The front leg of a weight bench also holds the leg lever and a removable arm pad. Heights are from the floor.

1. It stands on a welded 3 mm foot plate.
2. Lever bracket welded in front, 448 to 580 mm up; beam bracket behind, 326 to 419 mm; roller tube behind, 462 mm.
3. The arm pad's post, 40 mm square, drops in from above and reaches 300 mm down. It needs room for plastic guides all round.
4. A plastic liner closes the top. Its skirt covers the outside for 20 mm. Its catch needs an 8 mm hole in the left face, 20 mm below the top and 10 mm forward of centre.
5. A weld nut with an 18.8 mm pilot sits on the rear face, 50 mm below the top.
6. Loads are 2,700 N down, and 200 N m forward from the lever.
7. Indoor use; 20,000 a year.

The post has to be a leg and a socket at once, so a square steel tube suits it. I take 50 x 50 x 1.5 in mild steel. Its 47 mm bore leaves 3.5 mm a side round the arm pad's post, enough for moulded guides.

Strength is ample: 200 N m on a section modulus of 4.6 cm³ is 44 MPa, and 2,700 N on 290 mm² adds 9 MPa.

The tube is 610 mm long, which puts its top at 613 mm. The liner's skirt then ends at 593 mm, clear of the lever bracket.

There are two holes, each through one wall only. A 19 mm hole in the rear face centres the weld nut's pilot, and an 8 mm hole in the left face takes the liner's catch. The tube is sawn square and drilled, then welded and powder coated with the nut's thread masked.

The part in CadQuery (millimetres):

```python
"""Front post. Z = 0 is the tube's lower end, 3 mm above the floor; +X is forward and +Y is left."""

import cadquery as cq

tube_r = 3  # least corner radius of welded box tube
square_50 = (50, 50, 1.5)
nut_hole = 19
pip_d = 8
tab_x = 10
tab_z = 20
knob_drop = 50  # from the top of the tube to the centre of the weld nut
front_len = 610


def corner_r(wall):
    return max(tube_r, 1.5 * wall)


def tube(size, length):
    """A length of box tube along Z."""
    w, h, wall = size
    outer = cq.Workplane("XY").rect(w, h).extrude(length).edges("|Z").fillet(corner_r(wall))
    inner = (
        cq.Workplane("XY")
        .rect(w - 2 * wall, h - 2 * wall)
        .extrude(length)
        .edges("|Z")
        .fillet(corner_r(wall) - wall)
    )
    return outer.cut(inner)


def hole(plane, point, d):
    """A cutter from the plane along its normal, through one wall only."""
    return cq.Workplane(plane).moveTo(*point).circle(d / 2).extrude(100)


result = (
    tube(square_50, front_len)
    .cut(hole("ZY", (front_len - knob_drop, 0), nut_hole))
    .cut(hole("ZX", (front_len - tab_z, tab_x), pip_d))
)
```
